- Job: carry a robot's cables up through its hollow swing reducer, keep the grease out of them, and bear the reducer's centre gear.
- Datum: the underside of the reducer's carrier; heights run upward. The carrier has a 100 mm bore up to 113 mm, and four M5 threads on a 116 mm circle in its underside.
- The centre gear turns on two 6818 bearings (90 mm bore, 13 mm wide each) between 131 and 157 mm. They slide on and must not creep off.
- The turret above has a 90 mm bore from 168 to 190 mm. It turns with the carrier.
- A plastic liner, 60 mm outside, is pressed in from above.
- Load: a motor pinion pushes the gear sideways with 3.4 kN at peak.
- Grease surrounds the outside; the inside stays dry.
- 1,000 a year.

The liner fixes the bore at 60 mm, and the bearings fix the outside at 90 mm. That leaves nearly 15 mm of wall. Only its flange holds the tube, as it has 0.15 mm of air round it in the turret. The bearings' middle lies 144 mm above the flange, so 3.4 kN bends the tube by about 490 N m, or 6 MPa, and strength decides nothing. I turn it from hollow C45 bar, which saves boring out the core.

An 8 mm flange, 130 mm across, screws to the carrier from below. Above it the tube only ever steps down, first from 99.9 mm in the carrier to 90 mm, so O-rings, gear and bearings all go on from the top.

The bearing seat is ground to g6, 0.012 to 0.034 mm under 90 mm, and drawn at its largest. A 6818's own bore may be up to 0.020 mm under, so most inner rings slide on by hand, and the tightest pair, with 0.008 mm of grip, wants a light press. A circlip groove at 157 mm holds them. Past it the tube drops to 89.7 mm, which lets the rings pass freely and enters the turret's bore. One O-ring groove lies in the carrier's bore and one in the turret's. Together they shut the grease room off from the cables.

The model, in build123d:

```python
"""Cable tube. z runs up from the underside of the robot's base; the datum, the carrier's underside, lies at z = 165."""

import math
from typing import NamedTuple
from build123d import *

FRONT = (1, 0, 0)
REAR = (-1, 0, 0)
LEFT = (0, 1, 0)
DOWN = (0, 0, -1)
PITCH = {3: 0.5, 4: 0.7, 5: 0.8, 6: 1, 8: 1.25, 10: 1.5, 12: 1.75, 16: 2, 20: 2.5}
CLEAR = {3: 3.4, 4: 4.5, 5: 5.5, 6: 6.6, 8: 9, 10: 11, 12: 13.5, 20: 22}
SNUG = 0.012
LEAD_IN = 0.5
OIL_PITCH = 1


def sin(angle):
    return math.sin(math.radians(angle))


def cos(angle):
    return math.cos(math.radians(angle))


def polar(radius, angle, centre=(0, 0)):
    return centre[0] + radius * cos(angle), centre[1] + radius * sin(angle)


def circle_of(pcd, count, centre=(0, 0), first=None):
    """A bolt circle that straddles its centre lines, unless the first angle is given."""
    return [polar(pcd / 2, (180 / count if first is None else first) + 360 * k / count, centre) for k in range(count)]


def on_z(z, spots):
    return [(x, y, z) for x, y in spots]


def facing(at, out, toward=None):
    """A place whose z points out of a face."""
    return Plane(at, toward or (LEFT if out in (FRONT, REAR) else FRONT), out).location


class Holes(NamedTuple):
    name: str
    spots: list  # mouths
    out: tuple
    d: float
    depth: float
    kind: str = "drill"  # or tap, ream, port
    sink: tuple = ()  # counterbore: diameter, depth
    pilot: float = 0  # depth of the tap drill, if it runs through

    @property
    def pitch(self):
        return OIL_PITCH if self.kind == "port" else PITCH[self.d]

    @property
    def drilled(self):
        """Diameter and depth of the tap drill."""
        return self.d - self.pitch, self.pilot or self.depth + 3 * self.pitch


class Turned(NamedTuple):
    start: float
    outside: list  # diameter (a pair for a cone), z at which it ends
    inside: list = ()
    grooves: list = ()  # diameter, from, to


class Reducer(NamedTuple):
    """The carrier's face lies on z = 0 and the unit behind it."""
    flange: float
    body: float
    tail: float
    carrier: float
    length: float
    front: float  # depth of the flange's two faces
    back: float
    case_pcd: float
    case_count: int
    case_screw: int
    spots: list  # carrier screws
    screw: int
    bore: float


SWING_MOTOR_ANGLE = 207
SWING_REDUCER = Reducer(440, 364, 352, 340, 129, 54, 84, 400, 24, 12, circle_of(300, 20, first=SWING_MOTOR_ANGLE)[2:-1], 12, 100)
O_GROOVE = (2, 3.4)
B6818 = (90, 115, 13)
CIRCLIP = {25: (23.9, 1.2, 1.3, 3), 40: (37.5, 1.75, 1.85, 4.4), 60: (57, 2, 2.15, 5.8), 90: (86.5, 3, 3.15, 8.2)}  # DIN 471 groove, ring, slot, rim


def groove(d, at, way=1):
    """The circlip groove of a shaft, beside the face at which the ring bears."""
    return CIRCLIP[d][0], *sorted((at, at + way * CIRCLIP[d][2]))


def seal_groove(d, at):
    return d - 2 * O_GROOVE[0], at - O_GROOVE[1] / 2, at + O_GROOVE[1] / 2


DRUM_TOP = 210
SWING_Z = DRUM_TOP + SWING_REDUCER.back
DECK_TOP = 355
TUBE_BORE, TUBE_FOOT, TUBE_SCREWS = 60, SWING_Z - SWING_REDUCER.length, circle_of(116, 4)
WHEEL_BEARINGS = (SWING_Z + 2, SWING_Z + 2 + B6818[2])
WHEEL_CLIP = WHEEL_BEARINGS[1] + B6818[2]
TUBE_SEALS = {"Tube foot O-ring": (SWING_REDUCER.bore, TUBE_FOOT + 12), "Tube head O-ring": (B6818[0], DECK_TOP - 11)}
CABLE_TUBE = Turned(TUBE_FOOT - 8, [(130, TUBE_FOOT), (SWING_REDUCER.bore - 0.1, WHEEL_BEARINGS[0]), (B6818[0] - SNUG, WHEEL_CLIP + 2), (B6818[0] - 0.3, DECK_TOP + 4)],
                    [(TUBE_BORE, DECK_TOP + 4)], [groove(90, WHEEL_CLIP), *(seal_groove(*seal) for seal in TUBE_SEALS.values())])
TUBE_HOLES = Holes("carrier screws", on_z(CABLE_TUBE.start, TUBE_SCREWS), DOWN, CLEAR[5], TUBE_FOOT - CABLE_TUBE.start)


def outline(points):
    """A polygon; a third number rounds that corner."""
    with BuildSketch() as sketch:
        with BuildLine():
            Polyline(*[p[:2] for p in points], close=True)
        make_face()
        for p in points:
            if len(p) > 2:
                fillet(sketch.vertices().sort_by_distance((*p[:2], 0))[0], p[2])
    return sketch.sketch


def spun(points, on=Location(), mode=Mode.ADD):
    """Revolves a half section (radius, z) about the z of a place."""
    revolve(on * Plane.XZ.location * outline(points), Axis(on), mode=mode)


def drill(*patterns):
    for holes in patterns:
        steps = [holes.sink] * bool(holes.sink) + [(holes.d, holes.depth)] + ([holes.drilled] if holes.kind in ("tap", "port") else [])
        points, top = [(0, 0)], 0
        for d, depth in steps:
            points, top = [*points, (d / 2, top), (d / 2, -depth)], -depth
        cutter = revolve(Plane.XZ * outline([*points, (0, top)]), Axis.Z, mode=Mode.PRIVATE)
        with Locations(*[facing(at, holes.out) for at in holes.spots]):
            add(cutter, mode=Mode.SUBTRACT)


def contour(start, steps, way):
    """The (radius, z) corners of a row of diameters, with a lead-in on each exposed edge; way is 1 outside, -1 inside."""
    points, z = [], start
    radii = [[v / 2 for v in (d if isinstance(d, tuple) else (d, d))] for d, _ in steps]
    for k, ((r0, r1), (_, end)) in enumerate(zip(radii, steps)):
        room = r0 == r1 > 5 and end - z > 2 * LEAD_IN
        first = room and (k == 0 or way * (r0 - radii[k - 1][1]) > 1.5 * LEAD_IN)
        last = room and (k == len(steps) - 1 or way * (r1 - radii[k + 1][0]) > 1.5 * LEAD_IN)
        points += [(r0 - way * LEAD_IN, z), (r0, z + LEAD_IN)] if first else [(r0, z)]
        points += [(r1, end - LEAD_IN), (r1 - way * LEAD_IN, end)] if last else [(r1, end)]
        z = end
    return [p for k, p in enumerate(points) if k == 0 or p != points[k - 1]]


def bore_of(part):
    """The inner contour of a turned piece; a blind bore ends on the axis."""
    end = part.outside[-1][1]
    if not part.inside:
        return [(0, part.start), (0, end)]
    points, (d, floor) = contour(part.start, part.inside, -1), part.inside[-1]
    return points if floor == end else [*points[:-2], (d / 2, floor), (0, floor), (0, end)]


def turn(part):
    spun(contour(part.start, part.outside, 1) + bore_of(part)[::-1])
    for d, z0, z1 in part.grooves:
        spun([(d / 2, z0), (d, z0), (d, z1), (d / 2, z1)], mode=Mode.SUBTRACT)


with BuildPart() as tube:
    turn(CABLE_TUBE)
    drill(TUBE_HOLES)

result = tube.part
```
